Landing gear for a toy quadcopter: two of these parts, one on each side, carry the craft. Heights count from the floor, x and y from the craft's centre.

- Each hangs from two sockets in the belly at x = 27, y = ±27 mm. The sockets open downward in 7 mm round pads at 59.2 mm height. They are slots 5 mm deep and open at the top, where they measure 5 mm along x by 3 mm along y; draft widens them to 5.13 x 3.13 mm at the mouth.
- Feet at least 90 mm apart in both directions.
- A hard level landing puts 13 N on the craft, 3.25 N on each foot.
- Body screws at x = 38.2, y = ±38.2 mm are driven from below, so the part must come off by hand and go back on many times.
- Used on floors and carpet. Also sold as a spare; 200,000 a year go into new craft.

The part has to flex, snap and survive knocks, which suits moulded PP.

Two legs sweep from the sockets to feet at x = 51.5, y = ±52.5 mm, so the craft stands on 103 x 105 mm. Each leg is an ellipse of 5.4 x 3.2 mm. With 3.25 N at the foot and levers of 24.5 and 25.5 mm, stress at the top is about 18 MPa, before counting the rail's help; PP yields near 30. The rail, 21 mm above the floor, ties the legs against spreading fore and aft, which would bend the split tongues.

Each leg ends in a tongue split by a 1.2 mm slit. Barbs catch about 0.35 mm behind the socket's upper rim. Their backs slope at 50 degrees, so a firm pull squeezes the halves together and frees them. That exposes the screws above the legs.

Slit and barbs run along x, and the tool opens that way, so no slide is needed.

The model, in FreeCAD:

```python
"""Skid. Its origin is on the floor, under the craft's centre."""

import math
import FreeCAD as App
import Part
from FreeCAD import Vector

DRAFT = 0.75
LEAD_IN = 0.3
SLIP = 0.1  # the tongue's tip is this much smaller than the socket's top; the draft leaves 0.04 of it as play
LEG = [(58, 27, 27), (53, 28, 28), (47, 31.5, 32), (40, 37.2, 38), (32, 43.6, 44), (23, 49, 49), (13, 51, 51.5), (3, 51.5, 52.5)]  # z, x, y
LEG_W, LEG_T, RAIL_Z, RAIL_W, RAIL_T = 5.4, 3.2, 21, 4.6, 2.3
TOE = [(0, 0.25), (0.5, 0.57), (1.3, 0.82), (2.2, 0.97)]  # z, share of the leg's section
SKID_PAD_D = 7
SKID_FLANGE_T = 1.2
SKID_PEG_W, SKID_PEG_T, SKID_PEG_L, SKID_SLIT, SKID_SLIT_Z = 5, 3, 5, 1.2, 0.6  # split tongue
SKID_BARB, SKID_BARB_W, SKID_BARB_L = 0.4, 1.8, 2.4  # catches behind its socket
SKID_BARB_BACK = 50  # degrees from the tongue: it seats on the socket's rim, and a pull frees the skid and the screws above its legs


def ease(x, start, end):
    t = min(max((x - start) / (end - start), 0), 1)
    return t * t * (3 - 2 * t)


def through(rows, x):
    """The value at x of a smooth curve through rows of (x, value), level at both ends."""
    slopes = [0, *((b[1] - a[1]) / (b[0] - a[0]) for a, b in zip(rows, rows[2:])), 0]
    k = min(max(sum(row[0] <= x for row in rows) - 1, 0), len(rows) - 2)
    step = rows[k + 1][0] - rows[k][0]
    t = (x - rows[k][0]) / step
    return rows[k][1] + (rows[k + 1][1] - rows[k][1]) * ease(t, 0, 1) + step * t * (1 - t) * (slopes[k] * (1 - t) - slopes[k + 1] * t)


def skid_tongue(grow, root, end):
    """The drafted shape of a skid's tongue and its socket, larger all round by grow."""
    x = (SKID_PEG_W - SKID_PEG_T) / 2
    slots = []
    for z in (root, end):
        r = SKID_PEG_T / 2 + grow + (end - z) * math.tan(math.radians(DRAFT))
        a, b, c, d = Vector(-x, -r, z), Vector(x, -r, z), Vector(x, r, z), Vector(-x, r, z)
        slots.append(Part.Wire([
            Part.LineSegment(a, b).toShape(),
            Part.Arc(b, Vector(x + r, 0, z), c).toShape(),
            Part.LineSegment(c, d).toShape(),
            Part.Arc(d, Vector(-x - r, 0, z), a).toShape(),
        ]))
    return Part.makeLoft(slots, True, True)


def leg_centre(z):
    """Where the leg's middle lies at a height, as x and y."""
    return tuple(through([(row[0], row[i]) for row in LEG[::-1]], min(max(z, LEG[-1][0]), LEG[0][0])) for i in (1, 2))


top, toe = LEG[0][0], LEG[-1][0]
levels = TOE + [(toe + 1 + (top - toe - 1) * k / 21, 1) for k in range(22)]
sections = []
for z, size in levels:
    (x0, y0), (x1, y1) = leg_centre(z - 0.5), leg_centre(z + 0.5)
    wide, deep = size * LEG_W * math.hypot(1, 0.7 * (x1 - x0)) / 2, size * LEG_T * math.hypot(1, y1 - y0) / 2
    sections.append(Part.Wire([Part.Ellipse(Vector(*leg_centre(z), z), wide, deep).toShape()]))
leg = Part.makeLoft(sections, True, False, False, 8)

face, tip = (SKID_PEG_T - SLIP) / 2, SKID_PEG_L + SKID_BARB_L
blade = skid_tongue(-SLIP / 2, 0, tip)
blade = blade.makeChamfer(LEAD_IN, [e for e in blade.Edges if e.CenterOfMass.z > tip - 0.01])
side = -SKID_BARB_W / 2
heel, crest = (
    Vector(side, y, SKID_PEG_L + (y - SKID_PEG_T / 2) / math.tan(math.radians(SKID_BARB_BACK)))
    for y in (face - SLIP, face + SKID_BARB)
)
start = Vector(side, face - SLIP, tip - 2 * LEAD_IN)
outline = Part.makePolygon([start, heel, crest, crest + Vector(0, 0, LEAD_IN), start])
barb = Part.Face(outline).extrude(Vector(SKID_BARB_W, 0, 0))
slit = Part.makeBox(2 * SKID_PEG_W, SKID_SLIT, 2 * SKID_PEG_L, Vector(-SKID_PEG_W, -SKID_SLIT / 2, SKID_SLIT_Z))
flange = Part.makeCylinder(SKID_PAD_D / 2, SKID_FLANGE_T, Vector(0, 0, -SKID_FLANGE_T))
tongue = blade.multiFuse([barb, barb.mirror(Vector(0, 0, 0), Vector(0, 1, 0))]).cut(slit).fuse(flange).removeSplitter()
peg_x, peg_y = LEG[0][1:]
pegs = [tongue.translated(Vector(peg_x, y, top + SKID_FLANGE_T)) for y in (peg_y, -peg_y)]

rail_x, rail_y = leg_centre(RAIL_Z)
oval = Part.Face(Part.Wire([Part.Ellipse(Vector(0, 0, 0), RAIL_W / 2, RAIL_T / 2).toShape()]))
oval.Placement = App.Placement(
    Vector(rail_x, 0, RAIL_Z),
    App.Rotation(Vector(1, 0, 0), 90) * App.Rotation(Vector(0, 0, 1), -18),
)
rail = oval.extrude(Vector(0, rail_y, 0)).fuse(oval.extrude(Vector(0, -rail_y, 0)))
skid = rail.multiFuse([leg, leg.mirror(Vector(0, 0, 0), Vector(0, 1, 0)), *pegs]).removeSplitter()

result = skid
Part.show(result)
```
